The overload trip of a 100 A breaker is a coil around an upright dashpot tube, which pulls down a hinged armature. This part carries them and leads the magnetic flux around the coil. Measure from the tube's axis and the face that its collar stands on; y points to the supply end.

- Tube: 9 mm, passing through the part and soldered to it.
- Coil: 19.5 mm outside diameter.
- Armature: 21.2 mm wide, hinged on a 3 mm pin at y = 11.8, 41 mm up.
- Return spring: hooks on at x = −11, y = 3.6, 15.5 mm up.
- Copper strap: 18.4 mm wide, lying on the same face out to y = −19.5. An M4 screw at (−3.5, −12.5) clamps both to the case.
- Two locating pips of the case, 2.5 mm wide, at (5, −9) and (5, −16).
- Room: 28 mm wide.

Flux has to pass from the foot of the tube to the armature on both sides of the coil, so the part is a U of soft steel. It is stamped from 1.5 mm strip.

- The cheeks are 21.5 mm apart inside. That clears the coil by 1 mm and the armature by 0.15 mm on each side.
- Each cheek is 12 mm wide beside the coil. Together they give the flux 2 × 12 × 1.5 = 36 mm². At the spring's hole it is 1.6 × 1.5 = 2.4 mm² less, or 33.6 mm².
- Higher up they lean forward to the hinge. One hole is 3.1 mm and the other 2.3 mm, for a shouldered pin that is riveted without drawing the cheeks together.
- The web runs on as a shelf under the strap, with a 4.3 mm screw hole and two 2.7 mm holes for the pips. The pips set the position, and the screw only clamps.
- A 1.6 mm hole in one cheek takes the spring's hook.

The tube's hole is 9.1 mm. Tin plating lets the solder wet the steel.

The part in build123d (millimetres):

```python
"""Magnet frame. The tube's axis is at x = 0, y = -40, and the face that its collar stands on at z = 22.5."""

from math import acos, degrees
from build123d import *

LENGTH, WIDTH = 150, 67
END, SIDE = LENGTH / 2, WIDTH / 2
SEAM = 47
ROOF = 76
LAP_W = 18.4
STRAP_Z = 22.5
LAP_Y = -59.5
LOAD_SCREW = (-3.5, -52.5)
PIPS, PIP_D = [(5, -49), (5, -56)], 2.5
T = 1.2  # inner bend radius; the strip is MAGNET_T thick
PIN = 3
STOUT_PIN = 4
PLAY = 0.1
EYE = 3.5
HOLE = PIN + PLAY
TAILS = {PIN: 2.2, STOUT_PIN: 3}
POT_Y = -40
POT_D = 9
MAGNET_T = 1.5
MAGNET_IN = 10.75
ARMATURE_PIN = Vector(-28.2, 63.5)
CHEEK_Y = -34
RETURN_X, RETURN_Y, RETURN_Z, RETURN_HOLE = -11, CHEEK_Y - 2.4, 38, 1.6
SHELF_Z = STRAP_Z - MAGNET_T
CUT = Mode.SUBTRACT


def turned(point, angle, about=(0, 0)):
    return (Vector(point) - about).rotate(Axis.Z, angle) + about


def outline(*rounds):
    """The face inside a line drawn anticlockwise round (centre, radius) circles; a negative radius is a hollow."""
    rounds = [(Vector(centre), r) for centre, r in rounds]
    runs = []
    for (a, ra), (b, rb) in zip(rounds, rounds[1:] + rounds[:1]):
        out = turned((b - a).normalized(), -degrees(acos((ra - rb) / (b - a).length)))
        runs.append((a + out * ra, b + out * rb))
    with BuildSketch(mode=Mode.PRIVATE) as face:
        with BuildLine():
            for (start, end), (onward, _) in zip(runs, runs[1:] + runs[:1]):
                Line(start, end)
                if (onward - end).length > 1e-4:
                    TangentArc(end, onward, tangent=end - start)
        make_face()
    return face.sketch


def across(face, half, x=0, mode=Mode.ADD):
    """Extrudes a side outline to both sides of x."""
    extrude(Plane.YZ.offset(x) * face, half, both=True, mode=mode)


def disc(centre, d):
    return Pos(Vector(centre)) * Face(Wire.make_circle(d / 2))


def oblong(xs, ys):
    return Pos(sum(xs) / 2, sum(ys) / 2) * Face.make_rect(abs(xs[1] - xs[0]), abs(ys[1] - ys[0]))


def pierce(*centres, d=HOLE):
    for centre in centres:
        across(disc(centre, d), SIDE, mode=CUT)


def pin_holes(*centres, d=PIN):
    """A shouldered pin passes the first leg, and its tail is riveted in the second."""
    pierce(*centres, d=TAILS[d] + PLAY)
    for centre in centres:
        across(disc(centre, d + PLAY), SIDE, -SIDE, CUT)


def upright(face, start, end, mode=Mode.ADD, draft=0):
    """Extrudes a plan outline from one height to another, narrowing by the draft."""
    way = (0, 0, end - start)
    prism = Solid.extrude((Pos(0, 0, start) * face).face(), way)
    if draft:
        prism = prism.draft(prism.faces().sort_by(Axis.Z)[1:-1], Plane((0, 0, start), z_dir=way), draft)
    add(prism, mode=mode)


def about(middle, half):
    return middle - half, middle + half


def folded(points, t, r):
    """The section of a strip along a middle line, with inner bend radius r."""
    with BuildSketch(mode=Mode.PRIVATE) as section:
        with BuildLine():
            FilletPolyline(*points, radius=r + t / 2)
        trace(line_width=t)
    return section.sketch


def channel(side, half, web, reach, t=T, r=T):
    """A U of strip, 2 x half wide inside, with its web's inner face at z = web and its legs cut to a side outline."""
    x, z = half + t / 2, web - t / 2 * (1 if reach > web else -1)
    extrude(Plane.XZ * folded([(-x, reach), (-x, z), (x, z), (x, reach)], t, r), END, both=True)
    across(side, SIDE, mode=Mode.INTERSECT)


rear = POT_Y - 6
with BuildPart() as frame:
    channel(outline(((rear, 0), 0), ((CHEEK_Y, 0), 0), ((CHEEK_Y + 4, 51), -4), (ARMATURE_PIN, EYE), ((rear + 2, ARMATURE_PIN.Y + 1.5), 2)),
            MAGNET_IN, STRAP_Z, ROOF, MAGNET_T)
    upright(oblong(about(0, LAP_W / 2), (LAP_Y, CHEEK_Y + 1)), SHELF_Z, STRAP_Z)
    for centre, d in (((0, POT_Y), POT_D + PLAY), (LOAD_SCREW, 4.3), *[(pip, PIP_D + 0.2) for pip in PIPS]):
        upright(disc(centre, d), 0, SEAM, CUT)
    pin_holes(ARMATURE_PIN)
    across(disc((RETURN_Y, RETURN_Z), RETURN_HOLE), 2, RETURN_X, CUT)

result = frame.part
```
